To keep a pedestal fan from tipping, three equal pieces of ballast lie on the flat cover that closes its round base, each weighing at least 330 g. Measured from the base's centre, each has a 120° sector between a locating ring of 109 mm radius and the shell at 165 mm, with 6 mm of height, and is held by two 3.5 mm cover screws at 138 mm radius, 30° either side of its middle; the screw bosses above will be made to reach it. A 6.3 mm mains cord leaves along the cover between two of the pieces, and 300,000 pieces are needed a year.

Cheap mass, low down and far out, is all that is asked. Mild steel sheet 4 mm thick does it: about 12,100 mm² x 4 mm x 7.85 g/cm³ gives 380 g.

At this number the strip's waste matters. The outer and inner edges are therefore arcs of the same 160 mm radius, set 50 mm apart, so one blank nests against the next. The inner edge comes to 110 mm from the centre at the middle, just clear of the locating ring.

Each piece spans 114° of its 120°. The gap between neighbours is at least 13 mm, and the cord passes through one of them. Two 4.5 mm holes clear the screws and lie midway between the two edges. Corners are rounded to 4 mm. The blank is punched in a compound die and zinc plated against rust.

The model, in CadQuery:

```python
"""Weight."""

from math import cos, hypot, radians, sin, sqrt
import cadquery as cq


def polar(r, angle):
    return r * cos(radians(angle)), r * sin(radians(angle))


def around(r, count, start=0):
    return [polar(r, start + 360 * k / count) for k in range(count)]


COVER_SCREWS = around(138, 6)
WEIGHT_IN, WEIGHT_OUT, WEIGHT_T = 110, 160, 4
WEIGHT_ARC = 114
WEIGHT_HOLES = [polar(hypot(*COVER_SCREWS[0]), a) for a in (-30, 30)]


def weight_outline():
    """One of three segments; both edges have one radius, so the blanks nest in the strip."""
    half = WEIGHT_ARC / 2
    dx, dy = polar(WEIGHT_OUT - WEIGHT_IN, half)
    inner = sqrt(WEIGHT_OUT**2 - dy**2) - dx  # where the inner edge meets the segment's sides
    return (
        cq.Workplane("XY")
        .moveTo(*polar(inner, -half))
        .threePointArc((WEIGHT_IN, 0), polar(inner, half))
        .lineTo(*polar(WEIGHT_OUT, half))
        .threePointArc((WEIGHT_OUT, 0), polar(WEIGHT_OUT, -half))
        .close()
    )


weight = (
    weight_outline()
    .extrude(WEIGHT_T)
    .edges("|Z")
    .fillet(4)
    .faces(">Z")
    .workplane(origin=(0, 0, WEIGHT_T))
    .pushPoints(WEIGHT_HOLES)
    .hole(4.5)
)

result = weight
```
